- Keeps rotor vibration out of a drone's picture. Four of them carry a plate from which camera, servo and holder hang, about 20 g in all.
- Datum: the lower mounting face, z = 0. The upper face is at z = 7 mm.
- Each face has a peg on the damper's axis: 4.4 mm in diameter for 1.5 mm, then a cone 1 mm long that ends at 4.0 mm.
- Vibration: 122 Hz in hover. The suspended parts should resonate well below that, in every direction.
- The plate may sway by 1 mm sideways. In a dropped parcel it can jump up by more than 1 mm, and the dampers must stay on.
- Fitted by hand, without glue. 0 to 40 °C outdoors.
- Number: 200,000 a year.

Each damper carries only about 0.05 N, so a solid rubber block of this height would be far too stiff. A hollow ball bends its skin instead, and is soft both upright and sideways. The ball is 7.4 mm wide with a 0.5 mm wall, in silicone of 15 Shore A, which stays soft in the cold. I estimate the resonances of the mount at 20 to 38 Hz, with one at 60 Hz. A mount only weakens vibration above √2 times its resonance, here √2 x 60 = 85 Hz, so it does so at 122 Hz in every direction. In the stiffest one, 1 / ((122 / 60)² - 1) = 0.32, about a third of the vibration, comes through. That one has to be tested. Silicone of 30 Shore A is about twice as stiff and would put it at 86 Hz. As √2 x 86 = 122 Hz, the hover vibration would then come through in full. The softer mount also sways further: at 20 Hz, a sideways load of 1 g moves the plate by about 0.6 mm, within its 1 mm.

A neck at each end has a 4.2 mm bore. The 4.4 mm peg stretches it by 0.2 mm, enough to hold without glue, and the cone helps it on. In silicone this soft, a 4.3 mm bore would grip only half as firmly. The bore runs right through, and the pegs reach 2.5 mm into it from each end, so a short jump does not pull them out.

The piece is compression moulded round a core pin. The thin wall stretches enough to strip the ball off the pin.

The part in CadQuery (millimetres):

```python
"""Damper. A hollow ball between two necks."""

import math
import cadquery as cq

DAMPER_BORE, DAMPER_WALL, DAMPER_H, BALL_R, BALL_X = 4.2, 0.5, 7, 1.65, 1.55  # hollow balls, 15 Shore A

mid = DAMPER_H / 2
r_in = DAMPER_BORE / 2
r_out = r_in + DAMPER_WALL

# half height of the ball where it meets the necks, inside and outside
h_in = math.sqrt(BALL_R**2 - (r_in - BALL_X) ** 2)
h_out = math.sqrt((BALL_R + DAMPER_WALL) ** 2 - (r_out - BALL_X) ** 2)

result = (
    cq.Workplane("XZ")
    .moveTo(r_in, 0)
    .lineTo(r_out, 0)
    .lineTo(r_out, mid - h_out)
    .threePointArc((BALL_X + BALL_R + DAMPER_WALL, mid), (r_out, mid + h_out))
    .lineTo(r_out, DAMPER_H)
    .lineTo(r_in, DAMPER_H)
    .lineTo(r_in, mid + h_in)
    .threePointArc((BALL_X + BALL_R, mid), (r_in, mid - h_in))
    .close()
    .revolve(360, (0, 0), (0, 1))
)
```
